A carriage runs inside a bridge beam and leaves it through the top. The front cover hides this drive from the operator. Datum: front face of the beam's lip at mid-length, level with the beam's underside; x right, y rear, z up.

- Beam lip: M3 threads at x ±216, z 18.
- End plates: outer faces at x ±309, tops at z 118.8, with M3 threads in the outer faces at y 14.8, z 40 and 105.
- Carriage: its front face travels at y 9.8 and passes upward out of the beam.
- Rear cover: front edge at y 19.3. The opening left for the carriage may be 12 mm wide at most.
- Arms and covers on the carriage pass above z 123 and ahead of y −8.
- Exposed to hands, wiping and adhesive. 200 needed each year.

Everything the cover touches is flat, so a single 1.2 mm DC01 sheet does the job: laser cut, bent and powder coated. At this volume a press tool would not pay.

The front is one clean face, 620 x 120 mm. A wing 22 mm deep folds round each end plate and takes two screws. Two more screws hold the lower edge to the beam's lip.

The sheet bends round the end plates' upright front edges with an inside radius of 1.2 mm. These edges are still drawn sharp: each cuts 0.5 mm into its bend, and the cover cannot seat. Before it is made, the end plates must get a 1.5 mm chamfer along these edges, and I ask their designer for it. It reaches 0.3 mm past the bend on both faces, and the cover, drawn for plates chamfered like this, then lies flat against them.

The upper edge has no support between the ends, so I fold it back. The fold stiffens the edge and ends 1.5 mm before the carriage. Together with the rear cover it leaves an 11 mm opening, inside the 12 mm allowed.

Fold and wings do not meet: the sheet is relieved at both upper corners, so each flange can be bent without tearing the next. The outside stays within 1.2 mm of the parts behind it, clear of all that moves past.

The model, in build123d:

```python
"""Beam cover. y = 0 is its front face, 1.2 ahead of the brief's datum; x and z are the brief's."""

from build123d import *

CLEAR = {3: 3.4, 4: 4.5, 5: 5.5, 6: 6.6, 8: 9}
THIN = 1.2
SEAM = 0.3


def grid(xs, ys):
    return [(x, y) for x in xs for y in ys]


def pair(half, about=0):
    return (about - half, about + half)


def datum(origin, x, z):
    return Location(Plane(origin, x_dir=x, z_dir=z))


RIGHT = (1, 0, 0)
LEFT = (-1, 0, 0)
REAR = (0, 1, 0)
FRONT = (0, -1, 0)
BEAM_L, BEAM_H, END_T = 606, 120, 6
BEAM_SCREWS = grid(pair(216), (18,))
X_PLATE_Y = 11
NECK_T = 8
SLOT_YS = pair(5.5, X_PLATE_Y + NECK_T / 2)  # the carriage's way out through the top; the rubber stops at the ends of its travel lie 73 under it
END_FRONT_SCREWS = grid((16,), (40, 105))
BELOW = (Align.CENTER, Align.CENTER, Align.MAX)
CUT = Mode.SUBTRACT


def on(way, level, spots, base=Location()):
    """Places on the face that looks along way; level is its coordinate, spots are the other two."""
    k = [abs(v) for v in way].index(1)
    return [base * datum((*spot[:k], level, *spot[k:]), REAR if k == 0 else RIGHT, way) for spot in spots]


def outline(points, plane=Plane.XY):
    """A polygon; a point's third number rounds its corner."""
    if sum(a[0] * b[1] - a[1] * b[0] for a, b in zip(points, points[1:] + points[:1])) < 0:
        points = points[::-1]
    with BuildSketch(plane) as sketch:
        Polygon(*[p[:2] for p in points], align=None)
        for x, y, radius in (p for p in points if len(p) > 2):
            fillet(sketch.vertices().sort_by_distance((x, y, 0))[0], radius)
    return sketch.sketch


def bent(points, t, plane, radius=None):
    """The section of a bent sheet: points run along one face, with the metal on their left."""
    radius, line = radius or t, [Vector(p) for p in points]
    normals = [Vector(0, 0, 1).cross(b - a).normalized() for a, b in zip(line, line[1:])]
    near, far = [], []
    for p, a, b in zip(line, normals[:1] + normals, normals + normals[-1:]):
        q, turn = p + (a + b) * (t / (1 + a.dot(b))), a.cross(b).Z
        near.append((p.X, p.Y, radius + t * (turn > 0)) if turn else (p.X, p.Y))
        far.append((q.X, q.Y, radius + t * (turn < 0)) if turn else (q.X, q.Y))
    return outline(near + far[::-1], plane)


def drill(places, d, depth):
    with Locations(*places):
        Cylinder(d / 2, depth, align=BELOW, mode=CUT)


half, corner, wing = BEAM_L / 2 + END_T + THIN, 2 * THIN + SEAM, 22
with BuildPart() as cover:
    extrude(bent([(-half, wing), (-half, 0), (half, 0), (half, wing)], THIN, Plane.XY), BEAM_H - corner)
    extrude(bent([(SLOT_YS[0], BEAM_H), (0, BEAM_H), (0, 0)], THIN, Plane.YZ), half - corner, both=True)
    drill(on(FRONT, 0, BEAM_SCREWS) + on(LEFT, -half, END_FRONT_SCREWS) + on(RIGHT, half, END_FRONT_SCREWS), CLEAR[3], THIN)

result = cover.part
```
